Our drone's arms fold down 90 degrees for transport. You have the outboard half of the hinge.

Datum: the hinge pin's axis, x outward along the arm. The inboard fork has cheeks 27.4 mm apart and a flat face at x = -10, which should stop you both straight and folded. Two 5 mm pins, 10 mm long, start 8.4 mm either side of the centre and turn in the fork. A rubber washer squeezed to 0.8 mm goes between the cheeks on each side. Outboard, an arm tube with a 33.5 mm bore begins at x = 27; a 2 mm dowel from below, at x = 36, must clock it. A coated locking sleeve, threaded M37 x 1.5, screws along you between x = 20 and 27. Power leads and a data cable pass through the middle.

Thrust of 29.5 N acts at x = 219. Rain and grit get in when it is folded. 600 needed yearly.

Most of this piece is round: a spigot for the tube, a thread for the sleeve and a bore for the cable. I turn it from 7075 bar, then mill the cheeks from the end.

The spigot is 18 mm long and 33.3 mm across, leaving 0.1 mm of glue all round. Where it enters the tube, 29.5 N x 192 mm = 5.7 N m gives only 7 MPa in its 1 mm wall. The thread is cut 0.15 mm under size, so that it still runs once both parts are coated.

Two cheeks, each 4 mm thick, stand 25.8 mm apart over their outsides, which leaves the washers their 0.8 mm. The pins press into 4.98 mm holes and stop short of the middle, so the cable runs between them and through a 17 mm bore.

The cheeks reach 10 mm behind and 10 mm below the pin. Their ends therefore meet the fork's face when straight and their undersides when folded, and a 12 mm radius lets the corner swing past.

CAD program (build123d, mm):

```python
"""Fold tongue. Its end stops on the fork's face when straight, its underside when folded."""

from build123d import *

BOND = 0.1
TUBE_D = 34.925
TUBE_WALL = 0.7
TUBE_BORE = TUBE_D - 2 * TUBE_WALL
ARM_DOWEL_L = 4
ARM_DOWEL_HOLE = 2.05
ARM_DOWEL_EDGE = 9
KNUCKLE = 10  # pin to the fork's face, and half the tongue's height
TONGUE_W, TONGUE_GAP, TONGUE_BORE, TONGUE_NOSE, CABLE_BORE = 25.8, 17.8, 31.3, 12, 17
TONGUE_FACE, TUBE_START, TONGUE_END = 20, 27, 45
LOCK_D = 37
LOCK_PLAY = 0.15  # the tongue's thread is cut so much under size, which leaves room for both anodic coats
TONGUE_D = LOCK_D - LOCK_PLAY
FOLD_WEB = 2.5
PIN_D = 5


def turned(steps, axis=Axis.Z):
    """A round body from its (diameter, place along the axis) corners."""
    with BuildPart() as body:
        with BuildSketch(Plane.XZ):
            with BuildLine():
                Polyline([(d / 2, at) if axis == Axis.Z else (at, d / 2) for d, at in steps], close=True)
            make_face()
        revolve(axis=axis)
    return body.part


TONGUE_OUTSIDE = [(TUBE_BORE - 0.9, TONGUE_END), (TUBE_BORE - 2 * BOND, TONGUE_END - 0.8), (TUBE_BORE - 2 * BOND, TUBE_START), (LOCK_D - 2, TUBE_START),
                  (TONGUE_D, TUBE_START - 1), (TONGUE_D, -KNUCKLE)]
TONGUE_INSIDE = [(TONGUE_BORE, TONGUE_END), (TONGUE_BORE, TONGUE_FACE + FOLD_WEB), (CABLE_BORE, TONGUE_FACE + FOLD_WEB), (CABLE_BORE, -KNUCKLE)]

blank = turned(TONGUE_OUTSIDE + TONGUE_INSIDE[::-1], Axis.X)
with BuildPart() as tongue:
    add(blank)
    split(bisect_by=Plane.YZ.offset(TONGUE_FACE))
    with BuildSketch(Plane.XZ.offset(TONGUE_GAP / 2), Plane.XZ.offset(-TONGUE_W / 2)) as cheek:
        with Locations((-KNUCKLE, 0)):
            Rectangle(KNUCKLE + TONGUE_FACE, 2 * KNUCKLE, align=(Align.MIN, Align.CENTER))
        fillet(cheek.vertices().sort_by_distance((-KNUCKLE, -KNUCKLE))[0], TONGUE_NOSE)
    extrude(amount=(TONGUE_W - TONGUE_GAP) / 2)
    with Locations(Plane.XZ):
        Hole((PIN_D - 0.02) / 2)  # press fit
    with Locations((TUBE_START + ARM_DOWEL_EDGE, 0, -TUBE_BORE / 2)):
        Hole(ARM_DOWEL_HOLE / 2, ARM_DOWEL_L)

result = tongue.part
```
